Under each side of a linear carriage two guide rollers sit in open pockets. The strip closes these pockets and carries the rollers' downward load.

Use the carriage's centre and the underside of its wing as datums, with x along the rail. The wing is 105 mm long and reaches out to y 45, with 3 mm corner radii. It has M4 threads at x ±11.5 and ±44.5, y 35.5. The roller studs have M4 threads at x ±28, y 31, and a 14 mm shim on each lies level with the wing.

The fixed rail's side is at y 22.5. Limit switches are mounted on it, centred 7.5 mm below the wing, so the underside must be smooth. In work each roller pushes down with up to 100 N; knocks at the end stops will be tested on the machine. Both sides of the carriage need one: 1,400 a year, for dry rooms.

A flat piece with six holes suits laser cutting. I take 3 mm sheet in 5052-H32, then drill and countersink it in a jig.

The thickness comes from the screws. An M4 countersunk head needs about 2.5 mm, so 3 mm buries it and leaves the underside smooth for the switches.

The inner edge lies at y 23.5, 1 mm from the rail's side. The outer edge and its corners follow the wing.

A roller presses midway between two screws 33 mm apart. Taken as a simple beam, 100 N gives 825 N mm. The weakest section, less the countersink, is 12.5 x 3 mm, so the stress is about 44 MPa, well below this sheet's yield.

The holes are symmetrical about the middle, so the same strip turned round fits the other side.

CAD program (FreeCAD, mm):

```python
"""Keeper strip: x and y from the carriage's centre, z up from the strip's own underside, so the wing's underside is at z = 3."""

import FreeCAD as App
import Part
from FreeCAD import Vector

CLEAR = {3: 3.4, 4: 4.5, 5: 5.5}
SUNK_HEAD = {3: (6.72, 2), 4: (8.96, 2.5)}  # ISO 10642: head diameter, key
ROD_Y = 17
CARRIAGE_L = 105
CARRIAGE_W = 90
CARRIAGE_R = 3
TOOL_X, TOOL_Y = (-44.5, -11.5, 11.5, 44.5), 35.5  # the wing's M4 threads, four on each side
STUD_X = 28
ROLLER_TO_ROD = 14
STUD_Y = ROD_Y + ROLLER_TO_ROD
KEEPER_T, KEEPER_Y = 3, 23.5
SIDES = (-1, 1)

TOOL_HOLES = [(x, s * TOOL_Y) for s in SIDES for x in TOOL_X]
STUDS = [(i * STUD_X, j * STUD_Y) for j in SIDES for i in SIDES]
KEEPER_HOLES = [(x, y) for x, y in TOOL_HOLES + STUDS if y > 0]


def hole(origin, d, depth):
    return Part.makeCylinder(d / 2, depth, origin)


def countersink(origin, m):
    d = SUNK_HEAD[m][0]
    return Part.makeCone(d / 2, m / 2, (d - m) / 2, origin)


keeper = Part.makeBox(CARRIAGE_L, CARRIAGE_W / 2 - KEEPER_Y, KEEPER_T, Vector(-CARRIAGE_L / 2, KEEPER_Y, 0))
corners = [
    e for e in keeper.Edges
    if e.BoundBox.ZLength > KEEPER_T / 2 and abs(e.CenterOfMass.y - CARRIAGE_W / 2) < 0.01
]
keeper = keeper.makeFillet(CARRIAGE_R, corners)
for x, y in KEEPER_HOLES:
    origin = Vector(x, y, 0)
    keeper = keeper.cut(hole(origin, CLEAR[4], KEEPER_T))
    keeper = keeper.cut(countersink(origin, 4))

result = keeper.removeSplitter()
Part.show(result)
```
